- Job: front end of an electric motor. It carries the motor on its plate, holds the front bearing and centres the stator. 20,000 a year.
- Datum: mounting face z = 0, shaft axis, z toward the stator.
- Plate: NEMA 34, 86 mm square; M5 screws on a 69.6 mm square, driven from the stator side (heads 8.5 mm); 73 mm pilot, 2 mm high.
- Bearing 35 x 11 mm, from z = 2, inserted from the stator side and held both ways. A snap ring, 18.5 mm across when spread, must reach the shaft from the front.
- Stator: seats at z = 22.5. Its last 1.5 mm is stepped to 96 mm diameter. Corner flutes lie 28.5 mm from the axis.
- Four M4 cap screws at (24, 38) and quarter turns, heads below the mounting face.
- Keep clear: winding, radius 23 to 39.5 mm, beyond z = 14; its insulator's four ears, 4.4 mm wide, out to radius 43.2 mm at 30 degrees from x and quarter turns, beyond z = 21.2; rotor, radius 22 mm, beyond z = 20.
- Loads: 314 N radial at the bearing, 60 N axial, 4.3 N m.

The bell must put bearing, stator and pilot on one axis, and 20,000 a year pays for a die. I cast it in A380 with 1 degree of draft outside and 2 inside, so that the walls taper from 3.4 mm at the floor to 2.4 mm at the stator, and leave 0.5 mm on the flat faces to be turned.

The pocket and stator seat are bored first; the pilot and mounting face are then turned from that bore, so they run true to the bearing. A 43 mm boss leaves 3 mm of metal outside the 37 mm circlip groove, and eight 2 mm ribs tie it to the wall. The ribs stop at z = 11, 3 mm short of the winding. The pocket's floor is relieved inside about 29 mm, so it touches only the outer ring. A 21 mm hole passes the snap ring.

Eight lips, 1.25 mm high, centre the stator's step without bottoming on it. The flange is 10 mm thick at the screws, and the flutes run back from it to free their heads. Counterbores of 7.5 x 8 mm sink the M4 heads.

CAD program (CadQuery, mm):

```python
"""Front bell."""

import math
import cadquery as cq

frame = 86
flute_at, flute_r = 28.5, 7.5  # corner flutes, which clear the mounting screws
tie_at = (24, 38)  # one of four tie screws, a quarter turn apart
tie_hole_d = 4.5
spigot_d, spigot_deep, spigot_play = 96, 1.5, 0.04  # the bells' lips centre on the stack's stepped and ground ends
lip_play = 0.25  # the lips end short of the step's shoulder, so that the bell bears on its seat even if the step comes out short
lip_high = spigot_deep - lip_play
wall = 2.8
draft_out, draft_in = 1, 2
room_r, cast_r, seat_fillet = 2.5, 1, 0.55  # inside corners
stock = 0.5  # left on faces that are machined
lead_in = 0.4
rib_t, rib_count = 2, 8
flange_t, flange_r, flange_edge_r = 10, 6, 0.5
front_horn_r = 2.5  # rounder beside the flutes than the stack is
mount_pitch, mount_d, mount_sink_d = 69.6, 5.5, 6.5  # NEMA 34
pilot_d, pilot_high = 73, 2  # NEMA 34 pilot, h7
dish_d, dish_deep = 68, 0.7
shaft_hole_d = 21
tie_bore_d, tie_bore_deep = 7.5, 8
front_length = 22.5
front_floor, front_rib_top = 3, 11
front_boss_d, front_boss_top = 43, 18
front_relief_d = 29  # the pocket's floor touches the outer ring only
front_tie_boss_d = 9.6
front_bearing = (15, 35, 11, 21.4)  # 6202-2Z
front_bearing_at = 2
bore_clip_groove_d = 37
bore_clip_groove_w = 1.6
front_bearing_end = front_bearing_at + front_bearing[2]


def turned(point, angle):
    """A point of the section, turned about the axis."""
    c, s = math.cos(math.radians(angle)), math.sin(math.radians(angle))
    return (point[0] * c - point[1] * s, point[0] * s + point[1] * c)


def fourfold(point):
    return [turned(point, 90 * k) for k in range(4)]


def lean(length, angle):
    return length * math.tan(math.radians(angle))


def cornered(corners):
    """A sketch through (x, y, radius) corners."""
    points = [corner[:2] for corner in corners]
    sketch = cq.Sketch().polygon(points + points[:1])
    for x, y, radius in corners:
        if radius:
            sketch = sketch.reset().vertices(cq.selectors.NearestToPointSelector((x, y, 0))).fillet(radius)
    return sketch.reset()


def flange_outline(inset=0):
    """The square with its four rounded corners."""
    side = frame / 2 - inset
    return cornered([(x, y, flange_r - inset) for x, y in fourfold((side, side))])


def frame_outline(inset, corner_r):
    """The square with its four fluted corners."""
    side, flute = frame / 2 - inset, flute_at - inset
    quarter = [(side, -flute, corner_r), (side, flute, corner_r), (flute, flute, flute_r + inset)]
    return cornered([(*turned((x, y), 90 * k), radius) for k in range(4) for x, y, radius in quarter])


def room_outline(inset, corner_r, tie_boss_d):
    """The fluted square less the tie screws' bosses, which blend into its sides."""
    outline = frame_outline(inset, corner_r)
    if tie_boss_d:
        places = [cq.Location((x, y, 0), (0, 0, 1), 90 * k) for k, (x, y) in enumerate(tie_holes)]
        outline = outline.push(places).circle(tie_boss_d / 2, mode="s")
        reach = tie_boss_d / 2 + 0.01
        for x, y in tie_holes:
            around = cq.selectors.BoxSelector((x - reach, y - reach, -1), (x + reach, y + reach, 1))
            outline = outline.reset().vertices(around).fillet(corner_r)
    return outline.reset()


def drafted(outline, start, end, angle):
    """A body from z = start to end, its sides leaning in by the draft angle; outline gives its section at an inset."""
    return (
        cq.Workplane("XY", origin=(0, 0, start))
        .placeSketch(outline(0), outline(lean(abs(end - start), angle)).moved(cq.Location((0, 0, end - start))))
        .loft(ruled=True)
    )


def round_body(points, rounds=()):
    """A body of revolution through (r, z) points; rounds: (index of a point, radius)."""
    radii = dict(rounds)
    section = cornered([(r, z, radii.get(k, 0)) for k, (r, z) in enumerate(points)])
    return cq.Workplane("XZ").placeSketch(section).revolve(360, (0, 0, 0), (0, 1, 0))


def cast_boss(d, root, top, angle=draft_in):
    """A drafted boss, d across at its top, that blends into the floor at root."""
    way = math.copysign(1, top - root)
    foot = d / 2 + lean(abs(top - root), angle)
    points = [(0, top), (d / 2, top), (foot, root), (foot + 1.5 * cast_r, root), (foot + 1.5 * cast_r, root - way * stock), (0, root - way * stock)]
    return round_body(points, [(2, cast_r)])


def core_pin(d, mouth, tip, angle=draft_in, tip_r=0):
    """The hole that a tapered core pin leaves, d across at its mouth."""
    return round_body([(0, mouth), (d / 2, mouth), (d / 2 - lean(abs(tip - mouth), angle), tip), (0, tip)], [(2, tip_r)] if tip_r else [])


def cast_room(inset, mouth, floor, tie_boss_d=0):
    """The drafted hollow of a bell, which follows its outline; the tie screws' bosses blend into its wall."""

    def outline(d):
        return room_outline(inset + d, room_r - d, tie_boss_d + 2 * d if tie_boss_d else 0)

    return drafted(outline, mouth, floor, draft_in).faces("<Z" if floor < mouth else ">Z").edges().fillet(cast_r)


def cast_ribs(start, root, top, angles):
    """Ribs from a bearing boss out to the wall, blended into the floor at root."""
    foot, under = rib_t / 2 + lean(abs(top - root), draft_in), root - math.copysign(stock, top - root)
    side = [(rib_t / 2, top, 0), (foot, root, 0.8 * cast_r), (foot + cast_r, root, 0), (foot + cast_r, under, 0)]
    section = cornered(side + [(-y, z, r) for y, z, r in side[::-1]])
    rib = cq.Workplane("YZ", origin=(start, 0, 0)).placeSketch(section).extrude(frame / 2 + 1 - start)
    return [rib.rotate((0, 0, 0), (0, 0, 1), angle) for angle in angles]


mount_holes = fourfold((mount_pitch / 2, mount_pitch / 2))
tie_holes = fourfold(tie_at)
rib_angles = [360 / rib_count * (k + 0.5) for k in range(rib_count)]
seat_r = (spigot_d + spigot_play) / 2


def flute_cove():
    """The blend from one flute's wall into the back of the flange."""
    back, end = lean(flange_t, draft_out), frame / 2 - front_horn_r
    foot, sunk = flute_at - back, 0.02  # it starts just inside both faces
    bend = flute_r + back
    way = (
        cq.Workplane("XY", origin=(0, 0, flange_t))
        .moveTo(end, foot)
        .lineTo(foot + bend, foot)
        .tangentArcPoint((-bend, bend))
        .lineTo(foot, end)
    )
    y, z = foot + cast_r - 2 * sunk, flange_t + cast_r - sunk
    middle = cast_r * math.sqrt(0.5)
    return (
        cq.Workplane("YZ", origin=(end, 0, 0))
        .moveTo(y - 2 * cast_r, z - 2 * cast_r)
        .lineTo(y, z - 2 * cast_r)
        .lineTo(y, z - cast_r)
        .threePointArc((y - middle, z - middle), (y - cast_r, z))
        .lineTo(y - 2 * cast_r, z)
        .close()
        .sweep(way)
    )


def front_bell_casting():
    top = front_length + lip_high + stock
    seat = front_length + stock
    pocket_r = front_bearing[1] / 2 - 0.3

    skin = drafted(flange_outline, 0, flange_t, draft_out).faces(">Z").edges().fillet(flange_edge_r)
    skin = skin.union(drafted(lambda d: frame_outline(d, front_horn_r - d), 0, top, draft_out))
    cove = flute_cove()
    for k in range(4):
        skin = skin.union(cove.rotate((0, 0, 0), (0, 0, 1), 90 * k))

    bell = skin.cut(cast_room(wall, seat, front_floor, front_tie_boss_d))
    bell = bell.union(cast_boss(front_boss_d, front_floor, front_boss_top))
    for rib in cast_ribs(front_boss_d / 2 - 1, front_floor, front_rib_top, rib_angles):
        bell = bell.union(rib)
    bell = bell.intersect(skin)
    bell = bell.cut(core_pin(spigot_d - stock, top, seat, 10))  # leaves eight lips
    bell = bell.union(cq.Workplane("XY", origin=(0, 0, -stock)).placeSketch(flange_outline()).extrude(stock))
    bell = bell.union(cast_boss(pilot_d + 2 * stock, -stock, -stock - pilot_high, 8))
    bell = bell.cut(round_body([(0, -pilot_high - stock), (dish_d / 2 + 0.2, -pilot_high - stock), (dish_d / 2 - 0.3, dish_deep - pilot_high), (0, dish_deep - pilot_high)], [(2, seat_fillet)]))
    # bearing pocket, its relief and the shaft hole, as cored
    floor, relief = front_bearing_at + stock, front_bearing_at - stock
    bell = bell.cut(round_body([(0, front_boss_top), (pocket_r, front_boss_top), (pocket_r - lean(front_boss_top - floor, draft_in), floor), (front_relief_d / 2 + 0.3, floor), (front_relief_d / 2, relief),
                                (shaft_hole_d / 2 - 0.3, relief), (shaft_hole_d / 2 - 0.7, -pilot_high), (0, -pilot_high)], [(2, seat_fillet), (4, seat_fillet)]))
    mount_pin = core_pin(mount_d - 0.5, flange_t, -stock, 3)
    for x, y in mount_holes:
        bell = bell.cut(mount_pin.translate((x, y, 0)))
    bore_pin = core_pin(tie_bore_d - 0.5, -stock, tie_bore_deep - stock, 3, seat_fillet)
    tie_pin = core_pin(tie_hole_d - 0.4, seat, tie_bore_deep + 3, 3, seat_fillet)
    for x, y in tie_holes:
        bell = bell.cut(bore_pin.translate((x, y, 0))).cut(tie_pin.translate((x, y, 0)))
    return bell


pocket_r, lips = front_bearing[1] / 2, front_length + lip_high
groove_end = front_bearing_end + bore_clip_groove_w
bell = front_bell_casting()
# mounting face and pilot, turned bright after painting
bell = bell.cut(round_body([(0, -5), (frame, -5), (frame, 0), (pilot_d / 2, 0), (pilot_d / 2, lead_in - pilot_high), (pilot_d / 2 - lead_in, -pilot_high), (0, -pilot_high)]))
# lips and seat for the stack
bell = bell.cut(round_body([(0, lips + 5), (frame, lips + 5), (frame, lips), (seat_r + lead_in, lips), (seat_r, lips - lead_in), (seat_r, front_length), (0, front_length)]))
# 35 H7 pocket with its circlip groove, and the shaft hole
bell = bell.cut(round_body([(0, front_boss_top + lead_in), (pocket_r + 2 * lead_in, front_boss_top + lead_in), (pocket_r, front_boss_top - lead_in), (pocket_r, groove_end), (bore_clip_groove_d / 2, groove_end),
                            (bore_clip_groove_d / 2, front_bearing_end), (pocket_r, front_bearing_end), (pocket_r, front_bearing_at), (shaft_hole_d / 2, front_bearing_at), (shaft_hole_d / 2, -pilot_high), (0, -pilot_high)]))
bell = (
    bell.copyWorkplane(cq.Workplane(cq.Plane((0, 0, 0), (1, 0, 0), (0, 0, -1))))
    .pushPoints(mount_holes)
    .cskHole(mount_d, mount_sink_d, 90, depth=flange_t + 1)
)
bell = bell.cut(cq.Workplane("XY").pushPoints(tie_holes).circle(tie_bore_d / 2).extrude(tie_bore_deep))
bell = bell.cut(cq.Workplane("XY").pushPoints(tie_holes).circle(tie_hole_d / 2).extrude(lips))

result = bell
```
